This piece closes the lower end of a gripper's air cylinder and bolts to the robot. Heights are from the robot's face, angles from +x, mm.

- Robot: M8 bolts at R74.5 (30, 150, 270°); 6 H7 dowels at R74.5 (0, 180°).
- Housing: rests at 39, Ø164. M6 x 45 screws at R73 (15, 67, 113, 165, 195, 238, 302, 345°). Its two 6 mm pins reach down to 29, in line with the dowels; their distance scatters by 0.05.
- Gasket: 1.5 thick, Ø133 to Ø155, squeezed by a fifth.
- Piston: skirt Ø128.8 with a 1 mm chamfer, guided in a Ø130 bore. It lands at 6 with up to 10.5 kN.
- Air, 6.5 bar: ducts at R72 (254, 286°), each with an M5 port below. The first feeds the piston's underside.
- Switches: two 4 mm at R71.6, 47°, 7 apart; 8 mm barrels at R75 (210, 330°).

The brief wants a pressure floor, a piston stop and a robot flange within 39 mm. The cover is turned from 7075-T6, then milled and anodised.

The piston lands on a step outside Ø114. The underside is relieved 0.3 deep out to Ø116, so the landing load goes almost straight down into the robot's face. The floor inside is 5.4 thick, or 4.9 along the air flute. As a plate clamped at the bore it bulges about 0.2 at 6.5 bar, within the relief. A 1.5 radius joins floor and wall, and the piston's chamfer clears it.

A 12 mm flute runs down the bore and across step and floor, so air gets past the guide and under a landed piston.

The gasket lies in a recess 1.2 deep, and a metal rim sets its squeeze. One pin hole is round. The other is a slot 6.6 long that points at the first, so it sets only the angle and takes up the scatter.

CAD program (CadQuery, mm):

```python
"""Cover."""

from math import cos, radians, sin
import cadquery as cq

JAW_ANGLES = (90, 210, 330)
SIDE_ANGLES = (30, 150, 270)
HEAD_D, BASE_D = 192, 164
SEAM_Z = 39
RIM_CHAMFER = 1
EDGE = 0.5
BOLT_R = 74.5
MOUNT_D = 9
M5 = (5, 0.8, 4.2)
BORE_D = 130
PISTON_Z = 6
LEAD_IN = (0.6, 1.5)  # across and along, where the piston's guide ring enters the bore
FLOOR_Z, FLOOR_D, STOP_D = 5.7, 108, 114  # the floor slopes up to a step outside STOP_D, where the piston lands
FLOOR_FILLET = 1.5
VENT_W, VENT_Z, VENT_FILLET = 12, 5.2, 3  # the flute runs on across step and floor, and lets air under the landed piston
RELIEF_D, RELIEF_DEPTH = 116, 0.3
GASKET_SEAT_D, GASKET_Z = 160, 37.8  # squeezes the gasket by a fifth, with room to spread both ways
COVER_SCREW_R, COVER_SCREW_Z = 73, 7
COVER_SCREW_ANGLES = (15, 67, 113, 165, 195, 238, 302, 345)
COVER_HOLE_D = 6.6
COVER_CBORE_D = 11
DOWEL_ANGLES, DOWEL_D = (0, 180), 6  # two 6 H7 holes through the cover take the robot's dowels below and the housing's pins above
PIN_SLOT_ANGLE, PIN_SLOT_L, PIN_SLOT_Z = DOWEL_ANGLES[1], 6.6, 28  # the first pin locates the cover; the second clocks it in a slot that points at the first
OPEN_ANGLE, CLOSE_ANGLE = PORT_ANGLES = (254, 286)
DUCT_R = 72
CHANNEL_W, CHANNEL_Z = 6, 34  # channel into the room under the piston
BYPASS_R = 61.5  # a flute down the cover's bore leads it past the guide ring
PLUG_TAP = (M5, 8.5)
BASE_SEAT_D, BASE_SEAT_DEPTH = 8, 1.1  # robot face: M5 hose-free ports with seats for 5 x 1.5 O-rings
NOTCH_ANGLE, NOTCH_W, NOTCH_R = 47, 14, 73
C_SLOT_D, C_SLOT_R, C_SLOT_PITCH = 4.2, 71.6, 7  # C-slots for 4 mm magnetic switches
SENSOR_ANGLES, SENSOR_R, SENSOR_HOLE_D = JAW_ANGLES[1:], 75, 8.5  # for M8 inductive switches


def polar(r, angle, across=0):
    a = radians(angle)
    return r * cos(a) - across * sin(a), r * sin(a) + across * cos(a)


def ring(r, angles):
    """Places on a circle."""
    return [polar(r, a) for a in angles]


def blind(d, depth, places):
    """Round holes from the robot face up."""
    return cq.Workplane("XY").pushPoints(places).circle(d / 2).extrude(depth)


def radial_slot(r, angle, length, width, bottom, top):
    """A round-ended slot that points outward, centred at r, of the given overall length."""
    return (
        cq.Workplane("XY", origin=(0, 0, bottom))
        .pushPoints([polar(r, angle)])
        .slot2D(length, width, angle)
        .extrude(top - bottom)
    )


def switch_notch(bottom, top):
    """The notch, and in its floor two C-slots for magnetic switches, from bottom to top."""
    depth = HEAD_D / 2 - NOTCH_R
    notch = (
        cq.Workplane("XY", origin=(0, 0, bottom))
        .center(NOTCH_R + depth / 2, 0)
        .rect(depth, NOTCH_W)
        .extrude(top - bottom)
    )
    c_slots = (
        cq.Workplane("XY", origin=(0, 0, bottom))
        .pushPoints([(C_SLOT_R, -C_SLOT_PITCH / 2), (C_SLOT_R, C_SLOT_PITCH / 2)])
        .circle(C_SLOT_D / 2)
        .extrude(top - bottom)
    )
    return notch.union(c_slots).rotate((0, 0, 0), (0, 0, 1), NOTCH_ANGLE)


def air_flute():
    """Down the cover's bore and along its floor to the middle, with rounded corners."""
    flute = radial_slot(BYPASS_R / 2, OPEN_ANGLE, BYPASS_R + VENT_W, VENT_W, VENT_Z, SEAM_Z)
    return flute.faces("<Z").edges().fillet(VENT_FILLET)


base, cavity = BASE_D / 2, BORE_D / 2
cover = (
    cq.Workplane("XZ")
    .moveTo(0, RELIEF_DEPTH)
    .lineTo(RELIEF_D / 2, RELIEF_DEPTH)
    .lineTo(RELIEF_D / 2, 0)
    .lineTo(base - RIM_CHAMFER, 0)
    .lineTo(base, RIM_CHAMFER)
    .lineTo(base, SEAM_Z - EDGE)
    .lineTo(base - EDGE, SEAM_Z)
    .lineTo(GASKET_SEAT_D / 2, SEAM_Z)
    .lineTo(GASKET_SEAT_D / 2, GASKET_Z)
    .lineTo(cavity + LEAD_IN[0], GASKET_Z)
    .lineTo(cavity, GASKET_Z - LEAD_IN[1])
    .lineTo(cavity, PISTON_Z + FLOOR_FILLET)
    .tangentArcPoint((cavity - FLOOR_FILLET, PISTON_Z), relative=False)
    .lineTo(STOP_D / 2, PISTON_Z)
    .lineTo(FLOOR_D / 2, FLOOR_Z)
    .lineTo(0, FLOOR_Z)
    .close()
    .revolve(360, (0, 0, 0), (0, 1, 0))
)
cover = cover.cut(blind(MOUNT_D, SEAM_Z, ring(BOLT_R, SIDE_ANGLES)))
cover = cover.cut(blind(DOWEL_D, SEAM_Z, ring(BOLT_R, DOWEL_ANGLES)))
cover = cover.cut(radial_slot(BOLT_R, PIN_SLOT_ANGLE, PIN_SLOT_L, DOWEL_D, PIN_SLOT_Z, GASKET_Z))
pin_x, pin_y = polar(BOLT_R, PIN_SLOT_ANGLE)
cover = cover.edges(
    cq.selectors.BoxSelector(
        (pin_x - DOWEL_D, pin_y - DOWEL_D, GASKET_Z - 0.1),
        (pin_x + DOWEL_D, pin_y + DOWEL_D, GASKET_Z + 0.1),
    )
).chamfer(EDGE)
for angle, z in ((DOWEL_ANGLES[0], 0), (DOWEL_ANGLES[1], 0), (DOWEL_ANGLES[0], GASKET_Z)):
    rim = cq.selectors.NearestToPointSelector((*polar(BOLT_R, angle), z))
    cover = cover.edges(rim).chamfer(EDGE)
cover = cover.cut(blind(COVER_HOLE_D, SEAM_Z, ring(COVER_SCREW_R, COVER_SCREW_ANGLES)))
cover = cover.cut(blind(COVER_CBORE_D, COVER_SCREW_Z, ring(COVER_SCREW_R, COVER_SCREW_ANGLES)))

# hose-free ports, and the way under the piston
thread, thread_depth = PLUG_TAP
ports = ring(DUCT_R, PORT_ANGLES)
cover = cover.cut(blind(thread[0], thread_depth, ports))
cover = cover.cut(blind(thread[2], SEAM_Z, ports))
cover = cover.cut(blind(BASE_SEAT_D, BASE_SEAT_DEPTH, ports))
cover = cover.cut(
    radial_slot(cavity, OPEN_ANGLE, 2 * (DUCT_R - cavity) + CHANNEL_W, CHANNEL_W, CHANNEL_Z, SEAM_Z)
)
cover = cover.cut(air_flute())

cover = cover.cut(switch_notch(0, SEAM_Z))
for angle in SENSOR_ANGLES:
    length = base - SENSOR_R
    cover = cover.cut(
        radial_slot(SENSOR_R + length / 2, angle, length + SENSOR_HOLE_D, SENSOR_HOLE_D, 0, SEAM_Z)
    )

result = cover
```
